- Guards the lidar on a robot's chest against bumps, and hides as little of its view as possible.
- Datum: the chest panel's front face, at the lidar's centre.
- Lidar: 80 mm across, stands 62 mm forward, with a rounded dome.
- The panel is 2 mm sheet, with 4.5 mm holes on the centreline, 80 mm above and 54.5 mm below the datum.
- A second guard, a vee of 3 mm sheet, slopes down at 24°, its underside from 1 mm below the datum. It has a gap 8.4 mm wide on the centreline that ends 93 mm along the slope. The hoop passes through this gap and should steady the vee's tip.
- Load: a sideways push of 100 N at the front.
- 10 robots a year, one each.

Seen from the lidar, a flat plate on edge is the narrowest guard. So the hoop is cut from 8 mm 6061 plate and stands upright on the centreline, hiding a strip 8 mm wide. It also slips through the vee's 8.4 mm gap, and its edge has room for an M4 thread with 2 mm of metal on each side. The laser cuts the whole outline; only the two threads are drilled, in a jig.

The hoop reaches 90 mm forward. Its bar is 14 mm deep, which leaves 14 mm in front of the dome. A sideways push of 100 N bends the two legs at the panel by 9 N m together: 9,000 / (2 × 14 × 8² / 6) = 30 MPa.

A notch about 5 mm deep in the front edge, 3.4 mm wide and sloped at 24°, takes the closed tip of the vee, so that each guard steadies the other.

The part in CadQuery (millimetres):

```python
"""Lidar hoop. Stands on edge in front of the lidar, with a notch for the vee's tip.
x points back and z up; the brief's datum lies at x = -143, y = 0, z = 50."""

import math
import cadquery as cq

PITCH = {3: 0.5, 4: 0.7, 5: 0.8, 6: 1.0, 8: 1.25, 10: 1.5}  # a hole of one of these sizes is a thread
TAP_LEAD = 0.4  # pitches that a tap goes past the depth of a blind thread
WALL = 3
DECK = 8
CHEST_X = -143
HOOP_OFF = 90
HOOP_BAR = 14
HOOP_Z = (-11, 138)
HOOP_SCREWS = [(0, -4.5), (0, 130)]
BAR_Z = 49
BAR_TILT = 24
BAR_TIP = 112
BAR_NOTCH = 93


def tapped(m, depth, mouth):
    """A blind thread toward -x, with the tap's lead, the core hole and the drill's point beyond it."""
    core, tap, end = (m - PITCH[m]) / 2, depth + TAP_LEAD * PITCH[m], depth + 2 * PITCH[m]
    return (
        cq.Workplane("XZ", origin=mouth)
        .polyline([(0, 0), (0, m / 2), (-tap, m / 2), (-tap, core), (-end, core), (-end - 0.6 * core, 0)])
        .close()
        .revolve(360, (0, 0), (1, 0))
    )


back, front, (low, top), w = CHEST_X, CHEST_X - HOOP_OFF, HOOP_Z, HOOP_BAR

# corners (x, z, radius)
corners = [
    (back, top, 0), (front, top - 28, w), (front, low + 12, 2), (back - 32, low, 20), (back, low, 0),
    (back, low + w, 0), (back - 31, low + w, 10), (front + 2 * w, low + 21, 8), (front + w, low + 35, 8),
    (front + w, top - 38, 6), (back, top - w, 0),
]
hoop = cq.Workplane("XZ").polyline([(x, z) for x, z, r in corners]).close().extrude(DECK / 2, both=True)
for x, z, r in corners:
    if r:
        hoop = hoop.edges("|Y").edges(cq.selectors.NearestToPointSelector((x, 0, z))).fillet(r)

tilt = math.radians(BAR_TILT)
bar_plane = cq.Plane(
    origin=(CHEST_X, 0, BAR_Z),
    xDir=(-math.cos(tilt), 0, -math.sin(tilt)),
    normal=(-math.sin(tilt), 0, math.cos(tilt)),
)
notch = (
    cq.Workplane(bar_plane)
    .workplane(offset=-0.2)
    .center((BAR_NOTCH - 0.3 + BAR_TIP) / 2, 0)
    .rect(BAR_TIP - BAR_NOTCH + 0.3, 2 * DECK)
    .extrude(WALL + 0.4)
)
hoop = hoop.cut(notch)

for y, z in HOOP_SCREWS:
    hoop = hoop.cut(tapped(4, 9, (back, y, z)))

result = hoop
```
